- Carries a wire feeder behind a welding robot's elbow.
- Datum: the elbow axis at the robot's middle plane, in which the wire runs; x forward, y left, z up.
- Housing: a flat seat at z = 86, from x = -92 to -14 and y = 8 to 56. Four M10 threads at x = -78 and -28, y = 20 and 44.
- Feeder: four M6 threads in its foot at x = -190 and -112, y = 0 and 36, screwed from below. The foot reaches back to x = -240. The wire runs 110 above it and must line up with z = 200.
- A motor flange, 110 square and centred on the elbow axis, starts at y = 56 and goes outward.
- Load: 10 kg, centred near x = -133, z = 190. Allow three times its weight in any direction.
- Spatter and dust.
- 4,000 a year.

The heights fix the thickness: 200 - 110 - 86 leaves 4 mm between seat and feeder. So the question is whether 4 mm is strong enough.

At three times its weight, 294 N act at a lever of up to √(55² + 102²) = 116 to the first M10 pair, which makes 34 N m. A flat plate 80 wide, less two 11 holes at the first M10 pair, has 58 × 4² / 6 = 155 mm³. That gives 220 MPa, too close to the 235 MPa at which S235 yields.

I therefore bend the left edge down as a gusset. At those holes it raises the section to about 610 mm³, and the stress falls to 56 MPa. The gusset is deepest behind the housing, down to z = 26. Forward of x = -80 it rises to z = 66, which passes 11 over the motor flange, and it runs on past all four M10 screws.

One laser-cut blank with one bend does it all, powder-coated against rust.

The part in CadQuery (millimetres):

```python
"""Feeder bracket."""

import math
import cadquery as cq

CLEAR = {3: 3.4, 4: 4.5, 5: 5.5, 6: 6.6, 8: 9, 10: 11, 16: 18}


def grid(us, vs):
    return [(u, v) for u in us for v in vs]


MOUNT_TOP, MOUNT_SCREWS = 86, grid((-78, -28), (20, 44))
BRACKET = 4
FEEDER_TAPS = grid((-190, -112), (0, 36))
FEEDER_BRACKET = (-243, -12, -22, 66)
GUSSET = [(-176, MOUNT_TOP - BRACKET), (-130, 26), (-96, 26), (-80, 66), (-20, 66), (-20, MOUNT_TOP - BRACKET)]  # it runs on past the screws


def bracket_top():
    """The bracket's flat top, as far as the bend."""
    x0, x1, y0, y1 = FEEDER_BRACKET
    y1 -= 2 * BRACKET
    return (
        cq.Workplane("XY", origin=(0, 0, MOUNT_TOP))
        .center((x0 + x1) / 2, (y0 + y1) / 2)
        .rect(x1 - x0, y1 - y0)
        .extrude(BRACKET)
        .edges("|Z")
        .fillet(6)
    )


def make_feeder_bracket():
    t, y, z = BRACKET, FEEDER_BRACKET[3], MOUNT_TOP
    top = (
        bracket_top()
        .faces(">Z")
        .workplane(origin=(0, 0, 0))
        .pushPoints(MOUNT_SCREWS)
        .hole(CLEAR[10])
        .faces(">Z")
        .workplane(origin=(0, 0, 0))
        .pushPoints(FEEDER_TAPS)
        .hole(CLEAR[6])
    )

    u, v, k = y - 2 * t, z - t, math.sqrt(0.5)  # centre of the bend
    bend = (
        cq.Workplane("YZ", origin=(GUSSET[0][0], 0, 0))
        .moveTo(u + t, v)
        .lineTo(u + 2 * t, v)
        .threePointArc((u + 2 * t * k, v + 2 * t * k), (u, v + 2 * t))
        .lineTo(u, v + t)
        .threePointArc((u + t * k, v + t * k), (u + t, v))
        .close()
        .extrude(GUSSET[-1][0] - GUSSET[0][0])
    )

    gusset = cq.Workplane("XZ", origin=(0, y, 0)).polyline(GUSSET).close().extrude(t)
    return top.union(bend).union(gusset)


result = make_feeder_bracket()
```
